Under a drone's body, four legs of carbon tube, 24 mm outside and 22 mm inside, splay outward by 20 degrees, and this part joins one of them to a channel under the floor. Take as datum the point where the leg's axis meets the floor: the channel is centred on it, 34 mm long and 20.2 mm wide, its roof lies 3.5 mm below the floor, its cheeks end 14.5 mm below the floor, and two M4 bolts cross it 8.5 mm below the floor and 12 mm to either side. A hard landing on two wheels pushes up to 1,300 N into the leg or pulls it with up to 720 N, while braces lower down keep it from spreading; a 4 mm cable must pass from a 7 mm hole in the middle of the roof into the tube without being pinched, and the leg has to come off for repair. Yearly need: 240, for outdoor use.

Two bolts 24 mm apart hold the leg's angle as a couple, so a plain tongue in the channel is enough. It is 20 mm wide, and its top is cut at the splay angle, 0.2 mm under the roof. Tongue and sleeve are milled from one 6061 bar: the sleeve from the end, the tongue from both sides. The lug hides the 18 mm of sleeve behind it from the end, so that strip is milled from the sides too, and the cutter's radius may stay in the corner at the lug's back.

The sleeve is 28 mm across and bored 24.1 mm, and the tube's end sits on a shoulder that takes the landing load directly. A slit lug with one M3 screw grips the tube, and a 4 mm cross pin keeps it from pulling out.

That pin would block a cable in the middle of the tube. So the 7 mm way widens under the shoulder into a recess of 14 mm, 7 mm deep, where the cable steps aside and passes the pin.

The part in build123d (millimetres):

```python
"""Leg socket. x runs down the leg from the floor; the clamp lug, at -z, looks outward."""

import math
from build123d import *

CLEAR = {3: 3.4, 4: 4.5, 5: 5.5, 6: 6.6}  # ISO 273 medium
LEAD = 0.5  # lead-in of bores and spigots
BOND = 0.1  # glue line and clamp play, on the diameter
ROOT_FILLET = 3  # where a lug meets its sleeve
SLEEVE_D = 43
LUG_W = 16
LUG_REACH = 7
CLAMP_SCREW_OUT = 3.5
SLIT = 1.5
SLIT_SAW = 32
SLIT_SAW_OUT = 12
SIDE_PLAY = 0.2
LEG_D = 24
LEG_SPLAY = 20
SOCKET_D = 28
LEG_BRACKET_L, LEG_BRACKET_T, LEG_BRACKET_H, LEG_TONGUE_W = 34, 3.5, 14.5, 20
LEG_BOLT_X = 12
LEG_BOLT_Z = -8.5
LEG_WAY = 7
LEG_NECK, LEG_SEAT, LEG_PIN_AT, LEG_LUG, LEG_MOUTH = 22, 25, 33, (40, 50), 54  # along the leg from the floor
LEG_PIN, LEG_LUG_W = 4, 10
LEG_BYPASS = (14, 7)  # a recess under the tube's seat lets the cable step round the pin
HIGH = (Align.CENTER, Align.CENTER, Align.MAX)
MIDDLE = [(0, 0)]


def polar(radius, angle):
    return radius * math.cos(math.radians(angle)), radius * math.sin(math.radians(angle))


def side(y):
    """A face at that y that looks toward -y, with the piece's x and z."""
    return Plane.XZ.offset(-y)


def drilled(face, spots, d, depth):
    with Locations(face), Locations(*spots):
        Cylinder(d / 2, depth, align=HIGH, mode=Mode.SUBTRACT)


def countersunk(face, spots, d, mouth):
    with Locations(face), Locations(*spots):
        Cone(d / 2, mouth / 2, (mouth - d) / 2, align=HIGH, mode=Mode.SUBTRACT)


def bored(face, d, depth, spots=MIDDLE):
    drilled(face, spots, d, depth)
    countersunk(face, spots, d, d + 2 * LEAD)


def lug(start, end, width, reach, sleeve=SLEEVE_D, root=ROOT_FILLET):
    """A lug along a sleeve on x, standing out to z = reach."""
    with BuildSketch(Plane.YZ.offset(start)) as section:
        Circle(sleeve / 2)
        with Locations((0, reach / 2)):
            Rectangle(width, abs(reach))
        fillet([v for v in section.vertices() if abs(abs(v.X) - width / 2) < 1e-3 and abs(v.Y) < sleeve / 2], root)
    extrude(section.sketch, end - start)


def slit_and_screws(mouth, slit_end, screws, width=LUG_W, sleeve=SLEEVE_D):
    """Saws a clamp lug open from the sleeve's mouth, and drills and taps it for M3."""
    with BuildSketch(Plane.XZ) as saw:
        with Locations(((mouth + slit_end) / 2, -sleeve / 2 - SLIT_SAW_OUT)):
            SlotCenterToCenter(abs(mouth - slit_end), SLIT_SAW)
    extrude(saw.sketch, SLIT / 2, both=True, mode=Mode.SUBTRACT)
    spots = [(x, -sleeve / 2 - CLAMP_SCREW_OUT) for x in screws]
    drilled(side(-width / 2), spots, CLEAR[3], width / 2)
    drilled(side(0), spots, 3, width / 2)


LEG_BOLTS = [(-LEG_BOLT_X, LEG_BOLT_Z), (LEG_BOLT_X, LEG_BOLT_Z)]
DOWN_LEG = Plane((0, 0, 0), x_dir=(polar(1, LEG_SPLAY)[1], 0, -polar(1, LEG_SPLAY)[0]), z_dir=(-polar(1, LEG_SPLAY)[0], 0, -polar(1, LEG_SPLAY)[1]))


def along_leg(x, z):
    """A point under the floor, in the leg socket's x and z."""
    point = DOWN_LEG.to_local_coords(Vector(x, 0, z))
    return point.X, point.Z


half, roof = LEG_BRACKET_L / 2, -LEG_BRACKET_T - SIDE_PLAY
with BuildPart() as socket:
    with BuildSketch(Plane.XZ):
        Polygon(along_leg(-half, roof), along_leg(half, roof), (LEG_NECK, -SOCKET_D / 2), (LEG_NECK, SOCKET_D / 2), along_leg(-half, 2 - LEG_BRACKET_H), align=None)
    extrude(amount=LEG_TONGUE_W / 2, both=True)
    with BuildSketch(Plane.YZ.offset(LEG_NECK)):
        Circle(SOCKET_D / 2)
    extrude(amount=LEG_MOUTH - LEG_NECK)
    lug(*LEG_LUG, LEG_LUG_W, -SOCKET_D / 2 - LUG_REACH, SOCKET_D)
    bored(Plane.YZ.offset(LEG_MOUTH), LEG_D + BOND, LEG_MOUTH - LEG_SEAT)
    drilled(Plane.YZ.offset(LEG_SEAT), MIDDLE, *LEG_BYPASS)
    drilled(Plane.YZ.offset(LEG_MOUTH), MIDDLE, LEG_WAY, LEG_MOUTH + 5)
    slit_and_screws(LEG_MOUTH, LEG_LUG[0], [sum(LEG_LUG) / 2], LEG_LUG_W, SOCKET_D)
    drilled(side(-SOCKET_D / 2), [(LEG_PIN_AT, 0)], LEG_PIN, SOCKET_D)
    drilled(side(-SOCKET_D / 2), [along_leg(*bolt) for bolt in LEG_BOLTS], 4.2, SOCKET_D)

result = socket.part
```
